Two adjusting screws set how far a plastering machine stands from the wall. Each bears on a straightedge at the wall's foot, and this part carries the screw on the end of a base arm.

Requirements, from the screw's axis, in mm:
- M12 star-knob screw, pitch 1.75, turned by hand and locked with a thin nut on the arm's side.
- The arm is a box tube, 38.1 wide and 31.75 high. Its end face is square to the screw, with its centre 45 outboard and 40 above.
- The floor is 70 below.
- One man may lean the machine on one screw with 300 N, along the screw.
- The left and right arms are mirrored; one part should serve both.
- Mortar and wash water. 400 a year.

The screw sits lower and further in than the arm, so I join them with one flat plate across the tube's end. Being flat, it turns over for the other side. It is laser-cut from S235, welded on and painted.

The thread sets the thickness. At 12.7 mm the M12 screw gets seven turns, more than its own diameter, without a separate nut welded on.

The outline is a slanted strap: 36 mm square at the screw, growing to 48 x 39 mm over the tube. That leaves a ledge of about 5 mm beside the tube and 3 mm above it for the weld. The lower edge is 18 mm under the screw, so 52 mm remain to the floor.

From the screw to the tube's nearest corner is about 35 mm, so 300 N bends the plate with 10.5 N m. Across some 55 mm of width that is about 7 MPa. The corners are rounded 6 to 8 mm.

The model, in CadQuery:

```python
"""Feeler plate."""

import cadquery as cq

T_BLOCK = 12.7
CROSS_RAIL_Z = 110
FEELER_ARM_X = 290
FEELER_X = 245
FEELER_Z = 70

x, z = FEELER_ARM_X - FEELER_X, CROSS_RAIL_Z - FEELER_Z
foot_corners = cq.selectors.BoxSelector((-19, -19, -T_BLOCK), (19, 19, T_BLOCK))
head_corners = cq.selectors.BoxSelector(
    (x - 25, z - 21, -T_BLOCK), (x + 25, z + 20, T_BLOCK)
)

result = (
    cq.Workplane("XY", origin=(0, 0, -T_BLOCK / 2))
    .polyline(
        [
            (-18, -18),
            (18, -18),
            (x + 24, z - 20),
            (x + 24, z + 19),
            (x - 24, z + 19),
            (-18, 18),
        ]
    )
    .close()
    .extrude(T_BLOCK)
    .edges("|Z")
    .edges(head_corners)
    .fillet(6)
    .edges("|Z")
    .edges(foot_corners)
    .fillet(8)
    .faces(">Z")
    .workplane(origin=(0, 0, 0))
    .hole(12)
)
```
